- The user closes a hand micrometer by turning this outer grip, which must slip on the thimble once the work is touched.
- Datum: the thimble's shoulder, positive to the rear.
- Journal on the thimble: 16.94 mm across, from 0 to 23.3 mm.
- From 23.3 to 26.8 mm a curled spring strip, 3 mm wide, presses outward and drives by friction. Before fitting, it stands wider than 17 mm.
- A cap 19 mm across closes the end at 26.8 mm. The shell must turn freely between shoulder and cap.
- The shell goes on from the rear, over the spring.
- Torque at slip: about 13 N mm, up to 500 times a shift.
- Greased inside, oily fingers outside.
- 4,000 are needed each year.

The bore is both bearing and friction face, so it is one plain 17 mm cylinder. It runs on the journal with 0.06 mm of play and sets how far the spring is squeezed.

A length of 26.68 mm leaves 0.12 mm in all between shoulder and cap. The front mouth opens to 17.8 mm over 1.5 mm. It gathers the spring as the shell slides on.

Outside, the shell is 19.5 mm across with a diamond knurl of 1 mm pitch. Slipping takes only 13 / 9.75 = 1.3 N at the rim, but the fingers are oily. Behind the mouth, the wall under the 0.25 mm deep knurl is still 1.0 mm. The front lip is stepped down to 18.4 mm and thins to 0.3 mm at the mouth, its most delicate spot.

It is turned from free-cutting steel, knurled in the same set-up and satin chromed.

CAD program (CadQuery, mm):

```python
"""Friction shell."""

from math import pi, radians, tan
import cadquery as cq

THIMBLE_L = 50.4
KNURL_D, BAND = 19.5, (19.2, 23.6)
KNURL_PITCH, KNURL_ANGLE, KNURL_DEPTH = 1, 30, 0.25  # diamond knurl
SHELL_BORE, SHELL_MOUTH, SHELL_NECK, SHELL_PLAY = 17, (17.8, 1.5), (18.4, 0.8), 0.06  # bore and its lead-in
SHELL_L = THIMBLE_L - BAND[1] - 2 * SHELL_PLAY
SHELL = [(SHELL_NECK[0], 0), (SHELL_NECK[0], SHELL_NECK[1] - 0.3), (KNURL_D, SHELL_NECK[1] + 0.2), (KNURL_D, SHELL_L - 0.3), (KNURL_D - 0.6, SHELL_L)]
SHELL_INSIDE = [(SHELL_MOUTH[0], 0), (SHELL_BORE, SHELL_MOUTH[1]), (SHELL_BORE, SHELL_L)]


def section(outside, inside):
    """Half section of a round piece; inside is a list like outside."""
    return cq.Workplane("XZ").polyline([(d / 2, z) for d, z in outside + inside[::-1]]).close()


def pyramid(foot, tip):
    """Solid pyramid on the corner points of its foot."""
    sides = [[a, b, tip] for a, b in zip(foot, foot[1:] + foot[:1])]
    faces = [
        cq.Face.makeFromWires(cq.Wire.makePolygon([cq.Vector(*p) for p in points], close=True))
        for points in [foot] + sides
    ]
    return cq.Solid.makeSolid(cq.Shell.makeShell(faces))


def knurl(piece, d, start, end):
    """Sinks a band of the piece, and fills it with staggered rows of pyramids."""
    teeth, rows = round(pi * d / KNURL_PITCH), round(2 * (end - start) * tan(radians(KNURL_ANGLE)) / KNURL_PITCH)
    step = (end - start) / rows
    foot = [
        (d / 2 - KNURL_DEPTH - 0.02, 0.48 * KNURL_PITCH * u, 0.96 * step * v)
        for u, v in ((1, 0), (0, 1), (-1, 0), (0, -1))
    ]
    tooth = pyramid(foot, (d / 2, 0, 0))
    places = [
        cq.Location(cq.Vector(0, 0, start + row * step), cq.Vector(0, 0, 1), 180 * (row + 2 * i) / teeth)
        for row in range(1, rows)
        for i in range(teeth)
    ]
    sunk = piece.cut(ring(d - 2 * KNURL_DEPTH, d + 1, end - start).translate((0, 0, start)))
    return sunk.union(cq.Workplane("XY").pushPoints(places).eachpoint(tooth))


def ring(bore, outer, length):
    return cq.Workplane("XY").circle(outer / 2).circle(bore / 2).extrude(length)


shell = section(SHELL, SHELL_INSIDE).revolve(360, (0, 0, 0), (0, 1, 0))
result = knurl(shell, KNURL_D, SHELL_NECK[1], SHELL_L - 0.1)
```
